- Roof and side walls of a smoke trunk under a laser cutter's bed. Scrap and smoke fall in from above.
- Heights count from the frame's sills. A 2 mm floor sheet, 680 mm wide, lies on them.
- Two hoppers end just above 173 mm, each with a mouth 560 mm across the machine by 500 mm along it. The mouths' centres are 282.5 and 1,557.5 mm from the trunk's front end.
- A scrap drawer 610 mm wide with 60 mm walls slides inside along the floor.
- A flat end sheet closes the rear, 1,900 mm from the front.
- M5 screws go down into the sills at 328 mm either side of the middle, 550 and 1,455 mm from the front.
- Suction about 300 Pa; warm smoke and dust. 200 a year.

One folded sheet makes roof, walls and feet, so the only long seams are where the feet meet the floor. It is 620 mm wide outside and 616 inside, which leaves the drawer 3 mm a side. The 30 mm feet turn outward, where spot-welding tongs and the M5 screws can reach them.

The roof stands at 173 mm, just under the hoppers. Its two windows are 566 x 506 mm, 3 mm larger all round than the mouths, so scrap does not land on an edge.

Between the windows a plain stretch spans the full width. In 2 mm sheet it bows less than 4 mm at 300 Pa; 1 mm sheet would be eight times softer and would drum.

DC01 is laser-cut flat with all windows and holes, then folded with four bends. Powder coating follows once floor and end are welded on, to keep the smoke from rusting it.

CAD program (FreeCAD, mm):

```python
"""Trunk hood."""

import FreeCAD as App
import Part
from FreeCAD import Vector

SIDES = (-1, 1)
CLEAR = {3: 3.4, 4: 4.5, 5: 5.5, 6: 6.6, 8: 9, 10: 11}
PANEL_T = 2
BAY_L = 905
STATION_Y = [75 + k * BAY_L for k in range(4)]
SILL_Z = (110, 210)
CROSS_Y = (75, 1350, 2625)
HOPPER_MID = [(a + b) / 2 for a, b in zip(CROSS_Y, CROSS_Y[1:])]
MOUTH_X = 280
MOUTH_Y = 250
TRUNK_Y = (430, 2330)
TRUNK_W = 620
TRUNK_TOP = 383
TRUNK_FLANGE = 30
TRUNK_SCREW_X = 328


def holes(points, d, depth):
    """Cutters for holes that go down from points."""
    return [Part.makeCylinder(d / 2, depth, Vector(px, py, pz - depth)) for px, py, pz in points]


def windows(points, length, width, radius, depth):
    """Cutters for rounded windows that go down from their middle points."""
    cutters = []
    for px, py, pz in points:
        box = Part.makeBox(length, width, depth, Vector(px - length / 2, py - width / 2, pz - depth))
        upright = [e for e in box.Edges if e.BoundBox.ZLength > depth / 2]
        cutters.append(box.makeFillet(radius, upright))
    return cutters


def beside(path, gap):
    """The path, moved to its left."""
    lefts = [Vector(a[1] - b[1], b[0] - a[0], 0).normalize() for a, b in zip(path, path[1:])]
    moved = [Vector(p[0], p[1], 0) + (u + v) * (gap / (1 + u.dot(v))) for p, u, v in zip(path, [lefts[0], *lefts], [*lefts, lefts[-1]])]
    return [(p.x, p.y) for p in moved]


def rounded(points, radii):
    """A face in the XZ plane; corners with a radius are square and get an arc."""
    corners = [Vector(px, 0, pz) for px, pz in points]
    bends = []
    for i, (corner, radius) in enumerate(zip(corners, radii)):
        u = (corners[i - 1] - corner).normalize()
        v = (corners[(i + 1) % len(corners)] - corner).normalize()
        middle = corner + (u + v) * (radius * (1 - 0.5 ** 0.5))
        bends.append((corner + u * radius, middle, corner + v * radius))
    edges = []
    for radius, bend, following in zip(radii, bends, bends[1:] + bends[:1]):
        if radius:
            edges.append(Part.Arc(*bend).toShape())
        edges.append(Part.LineSegment(bend[2], following[0]).toShape())
    return Part.Face(Part.Wire(edges))


def folded(path, t):
    """The section of a folded sheet that lies to the left of path; every bend has an inside radius of one thickness."""
    other = beside(path, t)
    radii, other_radii = [0], [0]
    for a, b, c in zip(path, path[1:], path[2:]):
        left_turn = (b[0] - a[0]) * (c[1] - b[1]) > (b[1] - a[1]) * (c[0] - b[0])
        radii.append(2 * t if left_turn else t)
        other_radii.append(t if left_turn else 2 * t)
    radii.append(0)
    other_radii.append(0)
    return rounded([*path, *other[::-1]], [*radii, *other_radii[::-1]])


def trunk_screws(z):
    return [(s * TRUNK_SCREW_X, y - TRUNK_Y[0], z) for s in SIDES for y in STATION_Y[1:3]]


TRUNK_H = TRUNK_TOP - SILL_Z[1]

x, foot = TRUNK_W / 2, 2 * PANEL_T
section = folded([(x + TRUNK_FLANGE, foot), (x, foot), (x, TRUNK_H), (-x, TRUNK_H), (-x, foot), (-x - TRUNK_FLANGE, foot)], PANEL_T)
hood = section.extrude(Vector(0, TRUNK_Y[1] - TRUNK_Y[0], 0))
hood = hood.cut(windows([(0, y - TRUNK_Y[0], TRUNK_H) for y in HOPPER_MID], 2 * MOUTH_X + 6, 2 * MOUTH_Y + 6, 3, PANEL_T))
hood = hood.cut(holes(trunk_screws(foot), CLEAR[5], PANEL_T))

result = hood.removeSplitter()
Part.show(result)
```
